The owner of a robot mower turns a knob by 300° to raise the blade motor by 30 mm, and this part turns the one into the other. Heights count from its seat on the chassis. It turns on a fixed peg there, 9.6 mm thick and 12 mm high. A lug on the motor's carrier, 4 mm wide with a rounded underside, reaches in from outside to 24 mm from the axis, and rests at 15 mm in the lowest setting and 45 mm in the highest. The carrier passes 31 mm from the axis. The cover's underside, with a 12.3 mm hole for the part's neck, is at 73.5 mm. Above it a 2 mm O-ring in a 15.2 mm bore seals the part's neck, and from 81 mm the knob fits on 12 mm of it, held by a 3.9 mm thread-forming screw that enters it by 10.5 mm. The weight is 9 N; a rough hand turns with 2 N·m. The knob has a friction brake of 0.2 N·m. We need 20,000 a year, working dry.

The lug slides on this part for years without grease, so I choose acetal, injection moulded.

It is a cup, 60.8 mm across at its foot, which clears the carrier. The upper edge of its wall is the ramp. It climbs 30 mm in 300° at about 29 mm radius, a slope of 0.2. The weight therefore turns it back with only 9 × 0.2 × 29 mm = 0.05 N·m, a quarter of what the brake holds. The ramp faces upward everywhere, so the mould opens without a slide.

In the remaining 60° the wall rises 8 mm above the top of the ramp. Its two flanks meet the lug and stop the knob both ways. At 2 N·m that is about 70 N.

A hollow column turns on the peg and ends 0.3 mm under the cover, which keeps the cam down. The neck, 11.9 mm thick, squeezes the O-ring by 18 % and has a slope at its top to lead the ring on. Two flats above it turn with the knob, and a cored hole takes its screw.

The part in CadQuery (millimetres):

```python
"""Height cam. One helical turn lifts the motor's carrier; the post between its ends stops the knob both ways. Its seat on the chassis is at z = 116."""

import math
import cadquery as cq

THIN_FILLET = 1.2
COVER_WALL = 2.5
HUMP_Z = 192
PILOT = 3.1
CUT_RANGE = (25, 55)
LUG_Z = 106
CAM_R = 30
CAM_Z = 116
CAM_TURN = 300
KNOB_Z = 197
NECK_R = 5.96
SEAL_LEAD, SEAL_LEAD_ANGLE = 1.6, 18  # the slope at the neck's top, which leads the O-ring on (ISO 3601-2)


def tan(degrees):
    return math.tan(math.radians(degrees))


def polar(r, degrees, centre=(0, 0)):
    return centre[0] + r * math.cos(math.radians(degrees)), centre[1] + r * math.sin(math.radians(degrees))


def lathe(profile):
    """An (r, z) profile turned about the upright through the origin."""
    return cq.Workplane("XZ").polyline(profile).close().revolve(360, (0, 0, 0), (0, 1, 0))


def post(root, tip, d, draft):
    """A boss or a core pin: d across at its tip, wider at its root."""
    return lathe([(0, root), (d / 2 + abs(tip - root) * tan(draft), root), (d / 2, tip), (0, tip)])


def beside_lug(r, turn, off):
    return polar(off, turn + 90, polar(r, turn))


def knob_spigot(z0, z1):
    height = z1 - z0 + 2
    flats = (
        cq.Workplane("XY", origin=(0, 0, z0 - 1))
        .rect(18, 8.6 + 2 * height * tan(0.5))
        .extrude(height, taper=0.5)
    )
    return post(z0, z1, 10.8, 0.5).intersect(flats)


low, rise = CUT_RANGE[0] + LUG_Z - 0.05, (CUT_RANGE[1] - CUT_RANGE[0]) / CAM_TURN
top, lead_in = low + 38, 10

cam = lathe([(0, CAM_Z), (CAM_R + 0.4, CAM_Z), (CAM_R - 0.1, top), (CAM_R - 2.6, top), (CAM_R - 3.1, CAM_Z + 3), (0, CAM_Z + 3)])

# the helical ramp, interrupted by the stop
start = low - lead_in * rise
helix = cq.Wire.makeHelix(360 * rise, (CAM_TURN + 2 * lead_in) * rise, CAM_R, center=cq.Vector(0, 0, start))
ramp = (
    cq.Workplane("XZ", origin=(0, 0, start))
    .moveTo(CAM_R - 6, 0)
    .rect(9, 45, centered=False)
    .sweep(helix, isFrenet=True)
    .rotate((0, 0, 0), (0, 0, 1), -lead_in)
)
stop_height = top + 1 - CAM_Z
spread = stop_height * tan(0.6)  # the stop is wider at its root
stop = (
    cq.Workplane("XY", origin=(0, 0, CAM_Z))
    .polyline([
        beside_lug(15, CAM_TURN, 2.2 - spread),
        beside_lug(45, CAM_TURN, 2.2 - spread),
        beside_lug(45, 0, -2.45 + spread),
        beside_lug(15, 0, -2.45 + spread),
    ])
    .close()
    .extrude(stop_height, taper=0.6)
)
cam = cam.cut(ramp.cut(stop), clean=False)

# the shaft, its neck and the knob's spigot
neck = (
    lathe([(0, HUMP_Z - 4), (NECK_R + 0.08, HUMP_Z - 4), (NECK_R, KNOB_Z - SEAL_LEAD), (NECK_R - SEAL_LEAD * tan(SEAL_LEAD_ANGLE), KNOB_Z), (0, KNOB_Z)])
    .edges("%CIRCLE")
    .filter(lambda edge: abs(edge.Center().z - (KNOB_Z - SEAL_LEAD)) < 0.01)
    .fillet(1)
)
cam = (
    cam.union(post(CAM_Z + 1, HUMP_Z - COVER_WALL - 0.3, 14.6, 0.5), clean=False)
    .union(neck, clean=False)
    .union(knob_spigot(KNOB_Z - 1, KNOB_Z + 12), clean=False)
)

# both inside corners of the floor
cam = cam.edges(
    cq.selectors.BoxSelector((-CAM_R, -CAM_R, CAM_Z + 2.9), (CAM_R, CAM_R, CAM_Z + 3.1))
).fillet(THIN_FILLET)

# the bore from below and the screw's pilot from above
cam = cam.cut(
    lathe([(0, CAM_Z - 1), (5.05, CAM_Z - 1), (4.2, HUMP_Z - 6), (3.3, HUMP_Z - 5), (3.2, KNOB_Z - 3), (1.7, KNOB_Z - 1), (0, KNOB_Z - 1)]),
    clean=False,
).cut(post(KNOB_Z + 13, KNOB_Z + 0.7, PILOT - 0.15, 0.5), clean=False)

result = cam
```
